A toy robot wears a small badge panel on its chest, and this part surrounds the panel and keeps it on. Sizes are from the middle of the flat chest field.

- The field is 32 wide and 31 high, on a 1.5 mm wall.
- Two slots go through the wall at 13.2 mm to either side, each 1.2 wide and open straight back from 3.3 below the middle to 4.6 above it.
- The panel is 1.5 thick, 23.6 × 25.6 at its back and 22.5 × 24.5 at its face, with 2.9 mm corners at the back. Its middle lies 0.3 above the field's.
- A moulding stub up to 0.5 mm long may stand out from the middle of the panel's lower edge, at its back.
- Children pick at it with fingernails; no sharp edges.
- 100,000 a year, in a colour of its own.

The panel is wider at its back than at its face, so a window with the same 20 degree bevel traps it without any fastening of its own. The window is 0.05 mm larger all round.

The frame is 29.4 × 28.6 mm, which leaves a narrow border of the field showing. It is 1.5 mm thick, level with the panel, and its outer edge is rounded by 0.9 mm to give nails little hold.

Two 1.1 mm tabs pass through the wall's slots and reach 2.2 mm back, 0.7 mm beyond the wall. They place the frame sideways within 0.05 mm, and adhesive holds it. Up and down they are looser, with 0.1 mm free above them and 0.8 mm below, so the frame is pushed up against the slots' upper ends until the adhesive has set.

A pocket 6.4 mm wide and 0.7 deep in the back of the lower edge takes the panel's stub, so nobody has to trim it flush.

ABS, injection moulded, bonds well and takes the colour in the material. The mould parts at the flat back.

The model, in CadQuery:

```python
"""Chest frame."""

import cadquery as cq

RIB = 1.1
GATE_ROOM = 0.7  # pockets for the stubs of gates
FRAME = (29.4, 28.6)
FRAME_T = 1.2
FRAME_R = (1.5, 3.5)
PANEL = (22.6, 24.6)
FRAME_TAB_X, FRAME_TAB_Y, FRAME_TAB_L, PANEL_BEVEL = 13.2, 1, 7, 20


def panel_gate_room():
    """A pocket in the frame's back for the stub of the panel's gate."""
    length = PANEL[1] / 2 + 0.2 + GATE_ROOM
    return cq.Workplane("XY", origin=(0, -length, 0)).box(6.4, length, GATE_ROOM, centered=(True, False, False))


frame = (
    cq.Workplane("XY")
    .rect(*FRAME)
    .extrude(FRAME_T + 0.3)
    .edges("|Z and <Y")
    .fillet(FRAME_R[1])
    .edges("|Z and >Y")
    .fillet(FRAME_R[0])
    .faces(">Z")
    .edges()
    .fillet(0.9)
)

# the bevel traps the panel
opening = (
    cq.Workplane("XY", origin=(0, 0.3, 0))
    .placeSketch(cq.Sketch().rect(PANEL[0] + 1.1, PANEL[1] + 1.1).vertices().fillet(2.9))
    .extrude(3, taper=PANEL_BEVEL)
)

tabs = (
    cq.Workplane("XY", origin=(0, 0, -2.2))
    .pushPoints([(-FRAME_TAB_X, FRAME_TAB_Y), (FRAME_TAB_X, FRAME_TAB_Y)])
    .rect(RIB, FRAME_TAB_L)
    .extrude(2.5)
)

result = frame.cut(opening).cut(panel_gate_room()).union(tabs)
```
